A water-cooled welding cable, 36 mm thick, crosses the elbow of a folding arm together with several hoses, and needs a support to lie on and be tied to. The support belongs to the inner link. Measured from the elbow's axis toward that link, two M10 threads in the link's top plate stand at 60 and 100 mm, under spacers 30 mm across and 15 mm high. The hinge pin and its nut stand 12 mm above the same plate, on the axis. The bundle should be carried until it is at least 100 mm beyond the axis, and weighs on the support with about 150 N. The yearly number is 80.

The bundle needs a broad, stiff shelf over the hinge. A flat bar shape, laser-cut from 12 mm S235, does this without a bend or weld.

It is 44 mm wide, more than the cable, and 245 mm long: from 120 mm on the link's side to 125 mm beyond the elbow's axis. On its spacers its underside passes 3 mm above the pin.

The free end is a cantilever from the nearer screw. With all 150 N at the tip, 185 mm out, the stress across the 11 mm screw hole is 27.8 N m / 792 mm³ = 35 MPa, and the tip sinks about 0.2 mm.

The corners are rounded by 8 mm in plan, so that a hose pushed sideways doesn't meet a point. The long edges are deburred before painting, because the cable ties run over them.

The model, in CadQuery:

```python
"""Cable rest."""

import cadquery as cq

CLEAR = {4: 4.5, 5: 5.5, 6: 6.6, 8: 9, 10: 11, 12: 13.5, 16: 17.5}  # ISO 273 medium
REST_REACH = 125
REST_SCREWS = (60, 100)
REST_W = 44
REST_T = 12

x0, x1 = -REST_REACH, REST_SCREWS[1] + 20

result = (
    cq.Workplane("XY")
    .center((x0 + x1) / 2, 0)
    .rect(x1 - x0, REST_W)
    .extrude(REST_T)
    .edges("|Z")
    .fillet(8)
    .cut(
        cq.Workplane("XY")
        .pushPoints([(x, 0) for x in REST_SCREWS])
        .circle(CLEAR[10] / 2)
        .extrude(REST_T)
    )
)
```
